- Purpose: hold one end of a thin steel strip on top of a stage's end plate.
- Datum: the plate's inner top edge and its centreline.
- Plate top: 15 mm deep, 80 mm wide. On the plate away from the motor, notches for its screws leave only the middle 55 mm of that width over the outer 6 mm. M3 threads, 7 mm deep, lie 5 mm from the inner edge, at 0 and ±15.5 across.
- Strip: 40 mm wide and 0.15 mm thick. It reaches 13.5 mm onto the plate and has lengthwise slots at the screws.
- The strip isn't under tension, but must not creep or lift at its edges.
- Users take the clamp off with a hex key whenever they grease the stage.
- Room: up to 15 mm above the plate, so that tooling on the carriage can pass over.
- Two per stage, so 1,200 a year.

A flat bar is enough, since it only has to press a thin strip evenly. It is milled from 6061 and black anodised.

The bar is 15 mm deep, like the plate under it, and so covers the strip's end completely. At 52 mm wide it passes the strip by 6 mm on each side and holds its corners down, and it stays 1.5 mm short of each screw notch. A thickness of 4 mm takes the full M3 countersinks, 1.7 mm deep, with solid metal below.

The countersunk heads leave a smooth top for tooling to pass over. M3 × 10 screws reach 5.9 mm into the plate, short of the thread's end.

The part in build123d (millimetres):

```python
"""Strip clamp."""

from build123d import *

LEAD_IN = 0.5  # a seat's chamfer unless told; the countersinks set their own
CLEARANCE = {3: 3.4, 4: 4.5, 5: 5.5}
SUNK_HEAD = {3: (6.72, 2), 5: (11.2, 3)}  # ISO 10642: head and key
PLATE_T, PLATE_CORNER_R = 15, 0.5
CLAMP_W, CLAMP_T, CLAMP_PITCH, CLAMP_INSET = 52, 4, 15.5, 5
CLAMP_SCREWS = (-CLAMP_PITCH, 0, CLAMP_PITCH)
DOWN = (Align.CENTER, Align.CENTER, Align.MAX)


def drilled(diameter, depth):
    Cylinder(diameter / 2, depth, align=DOWN, mode=Mode.SUBTRACT)


def seat(diameter, depth, lead=LEAD_IN):
    drilled(diameter, depth)
    Cone(diameter / 2, diameter / 2 + lead, lead, align=DOWN, mode=Mode.SUBTRACT)


def countersunk(size, depth):
    seat(CLEARANCE[size], depth, (SUNK_HEAD[size][0] - CLEARANCE[size]) / 2)


with BuildPart() as clamp:
    with BuildSketch():
        with Locations((PLATE_T / 2, 0)):
            RectangleRounded(PLATE_T, CLAMP_W, PLATE_CORNER_R)
    extrude(amount=CLAMP_T)
    with Locations(*[(CLAMP_INSET, y, CLAMP_T) for y in CLAMP_SCREWS]):
        countersunk(3, CLAMP_T)

result = clamp.part
```
